A hand plane's wooden rear handle is pulled down onto the cast body by one rod through its middle. Design the rod; 8,000 are needed a year.

Measured along the rod from the face of the body's boss:
- The boss has a blind 7/32-20 thread (5.56 mm, pitch 1.27 mm) with 9.5 mm of full thread.
- The nut's underside bears on the wood at 80 mm. The nut has a blind 7/32-20 thread, 12 mm of it full.
- The bore in the wood is 7.9 mm.

The wood may shrink by 1.5 mm along the rod, and the nut must then still pull tight. Pushing the plane puts about 150 N of tension into the rod, on top of what a screwdriver gives the nut.

Both threads are blind, so the length is what matters: too long, and the nut bottoms on the rod with the handle still loose. I make it 94.5 mm. That puts 7.5 mm in the body and 7 mm in the nut, each more than one diameter of thread. It leaves 5 mm of thread in the nut, against 1.5 mm of shrinkage.

The rod is a plain round of 5.56 mm, the thread's major diameter, with no head or shoulder, threaded for 12 mm at each end so that the nut can follow the wood. At the thread's root, about 4 mm across, 150 N gives 12 MPa. The screwdriver gives far more: a firm 2 N·m on the nut pulls about 2 / (0.2 × 0.00556) = 1,800 N, another 143 MPa. About half that torque also twists the rod, for 80 MPa of shear, and all together comes to some 210 MPa. Soft cold-heading steel yields at about 300 MPa once drawn to wire, so it is enough: cut from wire, ends reduced to the pitch diameter, threads rolled, blackened against damp. It clears the bore by 1.2 mm all round, so a slightly wandering drill does no harm.

The part in CadQuery (millimetres):

```python
"""Tote rod, along z from its lower end, which lies 7.5 mm below the face of the body's boss."""

import cadquery as cq

ROD_D = 5.56  # major diameter of 7/32-20
TOTE_BOSS_AT, TOTE_NUT_AT = 8, 88  # boss's face and nut's underside, along the rod from the pad that the handle stands on
ROD_IN_BODY = 7.5
ROD_IN_NUT = 7
TOTE_ROD_L = TOTE_NUT_AT + ROD_IN_NUT - TOTE_BOSS_AT + ROD_IN_BODY

rod = cq.Workplane("XY").circle(ROD_D / 2).extrude(TOTE_ROD_L)

result = rod
```
